Height adjustment on a climbing machine: this upright slides in a square tube of 26 mm bore and carries a hand bar. From its lower end, the 22 mm bar crosses the top at 777, an 8 mm spring button points outward at 90, and a plug in the foot has two pips, fore and aft at 11, that need 5 mm holes. A nylon guide of 24.3 mm square bore sits in the outer tube's mouth, 180 up at the highest setting. It is already round this part when it snaps in, and its front and rear walls must then spring 0.6 mm inward. The bar may be pulled with 484 N fore and aft, without lasting bend. Make 60,000 a year, proof against sweat.

The guide's bore leads to 24 mm square tube, with 0.15 mm of play a side. At the highest setting the bar is 597 mm above the mouth: 484 N x 597 = 289 Nm. With a 2 mm wall (1,117 mm³) that is 259 MPa, against 355 for S355 steel. A 1.5 mm wall would come to about 320, too close for a handle.

That small play would stop the guide from snapping in, since its walls need 0.6 mm. So I drill a 14 mm relief through the front and rear walls, 30 mm from the foot. The guide is fitted with its walls over these holes, and the post is then pushed on. So near the foot the bending moment is only about a fifth of its peak.

The button's 8.3 mm hole is in the outer wall only. The top is coped to 22 mm as a saddle for the bar's weld. The tube is sawn, drilled and powder coated.

The part in CadQuery (millimetres):

```python
"""Handle post."""

import cadquery as cq

BUTTON_HOLE = 8.3
POST = (24, 24, 2)
BAR = (22, 1.5)
SLIDER_TOP = 1508
LOCK_DROP = 90
BUTTON_UP = 90
HANDLE_W = 2105
POST_W = SLIDER_TOP - LOCK_DROP - BUTTON_UP
POST_LEN, POST_COPE = HANDLE_W - POST_W, 3
PIP_DROP = 11
PIP_HOLE = 5
RELIEF_UP, RELIEF_D = 30, 14  # the nylon guide's front and rear walls give into these holes while it snaps into the outer tube


def box_tube(section, start, end):
    depth, width, wall = section
    outer = (
        cq.Workplane("XY", origin=(0, 0, start))
        .rect(depth, width)
        .extrude(end - start)
        .edges("|Z")
        .fillet(wall + 1)
    )
    bore = (
        cq.Workplane("XY", origin=(0, 0, start))
        .rect(depth - 2 * wall, width - 2 * wall)
        .extrude(end - start)
        .edges("|Z")
        .fillet(1)
    )
    return outer.cut(bore)


def drilled(tube, along_x=(), along_y=(), front=()):
    """Cross holes (z, diameter) through both walls, or through the +x wall only."""
    for holes, plane, both in ((along_x, "YZ", True), (along_y, "XZ", True), (front, "YZ", False)):
        for z, d in holes:
            tube = tube.cut(cq.Workplane(plane, origin=(0, 0, z)).circle(d / 2).extrude(30, both=both))
    return tube


def post_holes():
    return [(POST_LEN, BAR[0])], [(PIP_DROP, PIP_HOLE), (RELIEF_UP, RELIEF_D)], [(BUTTON_UP, BUTTON_HOLE)]


result = drilled(box_tube(POST, 0, POST_LEN - POST_COPE), *post_holes())
```
